Behind the blade of a wet tile saw, water and grit fly towards the motor. This part stops them, and it closes the back of a removable blade guard.

From the shaft's axis: the blade has a 90 mm radius; its flange, 54 mm across, ends 7.7 mm behind the blade's plane, where a 17 mm shaft follows. M5 threaded posts end 11.2 mm behind that plane, at (±66, -20) and (±96, -44); the outer pair also holds the guard, of 98 mm radius. A fixed bracket occupies the space beyond 87 mm to the right and above 30 mm. A water tray slides out 93.5 mm below the axis. The table's underside is 54.5 mm up; a lip on it hangs 22.5 mm behind the blade's plane, down to 39 mm, and no 12 mm finger may pass between lip and part. 20,000 a year.

Only 3.5 mm is free between the spinning flange and the posts, so this is a flat plate: 1.2 mm DC01, cut in one stroke of a compound die and powder coated against the water. It leaves 2.3 mm to the flange.

Its 98 mm radius matches the guard and reaches 8 mm past the rim. The lower edge is cut straight at 91 mm, which covers the blade down to its lowest point and lets the tray pass 2.5 mm below. The top ends at 53 mm, 1.5 mm under the level of the table's underside. There it overlaps the lip by 14 mm in height, and the gap between them is 22.5 − 11.2 = 11.3 mm, too small for the finger.

The upper right corner is notched from 85 mm across and 26 mm up, clear of the bracket. Two ears carry the holes shared with the guard. The inner pair of screws holds the plate by itself, so it stays in place when the guard comes off. The 24 mm hole clears the shaft.

The model, in FreeCAD:

```python
"""Splash plate. Closes the lower guard behind the blade, up to the table; it has two screws of its own"""

import math

import FreeCAD as App
import Part
from FreeCAD import Vector

BLADE_X = 43
SHEET = 1.2
CLEAR = {4: 4.5, 5: 5.5, 6: 6.6}  # ISO 273 clearance holes
KNIFE_X = 132
NECK_X = -2
GUARD_R = 98
GUARD_DOWN = 91
GUARD_NOTCH = (74, 26)
GUARD_EARS = [(-96, -44), (96, -44)]
PLATE_SCREWS, PLATE_UP, PLATE_HOLE = [(-66, -20), (66, -20)], 53, 24


def guard_ears():
    ears = []
    for x, y in GUARD_EARS:
        end = math.hypot(x, y)
        start = 0.7 * end
        outline = Part.Wire([
            Part.makeLine(Vector(start, -8, 0), Vector(end, -8, 0)),
            Part.Arc(Vector(end, -8, 0), Vector(end + 8, 0, 0), Vector(end, 8, 0)).toShape(),
            Part.makeLine(Vector(end, 8, 0), Vector(start, 8, 0)),
            Part.makeLine(Vector(start, 8, 0), Vector(start, -8, 0)),
        ])
        ear = Part.Face(outline).extrude(Vector(0, 0, SHEET))
        ear.rotate(Vector(0, 0, 0), Vector(0, 0, 1), math.degrees(math.atan2(y, x)))
        ears.append(ear)
    return ears


# half widths of the disc at its flat top and bottom
top_x = math.sqrt(GUARD_R**2 - PLATE_UP**2)
bottom_x = math.sqrt(GUARD_R**2 - GUARD_DOWN**2)

top_left = Vector(-top_x, PLATE_UP, 0)
top_right = Vector(top_x, PLATE_UP, 0)
bottom_right = Vector(bottom_x, -GUARD_DOWN, 0)
bottom_left = Vector(-bottom_x, -GUARD_DOWN, 0)
outline = Part.Wire([
    Part.makeLine(top_left, top_right),
    Part.Arc(top_right, Vector(GUARD_R, 0, 0), bottom_right).toShape(),
    Part.makeLine(bottom_right, bottom_left),
    Part.Arc(bottom_left, Vector(-GUARD_R, 0, 0), top_left).toShape(),
])
plate = Part.Face(outline).extrude(Vector(0, 0, SHEET))
plate = plate.multiFuse(guard_ears()).removeSplitter()

notch = Part.makeBox(
    GUARD_R, GUARD_R, SHEET, Vector(KNIFE_X + NECK_X - BLADE_X - 2, GUARD_NOTCH[1], 0)
)
plate = plate.cut(notch)
corners = [
    e
    for e in plate.Edges
    if abs(e.Vertexes[0].Z - e.Vertexes[-1].Z) > SHEET / 2 and e.CenterOfMass.y > 1
]
plate = plate.makeFillet(2, corners)

holes = [Part.makeCylinder(PLATE_HOLE / 2, SHEET)]
for x, y in GUARD_EARS + PLATE_SCREWS:
    holes.append(Part.makeCylinder(CLEAR[5] / 2, SHEET, Vector(x, y, 0)))
plate = plate.cut(holes)

result = plate
Part.show(result)
```
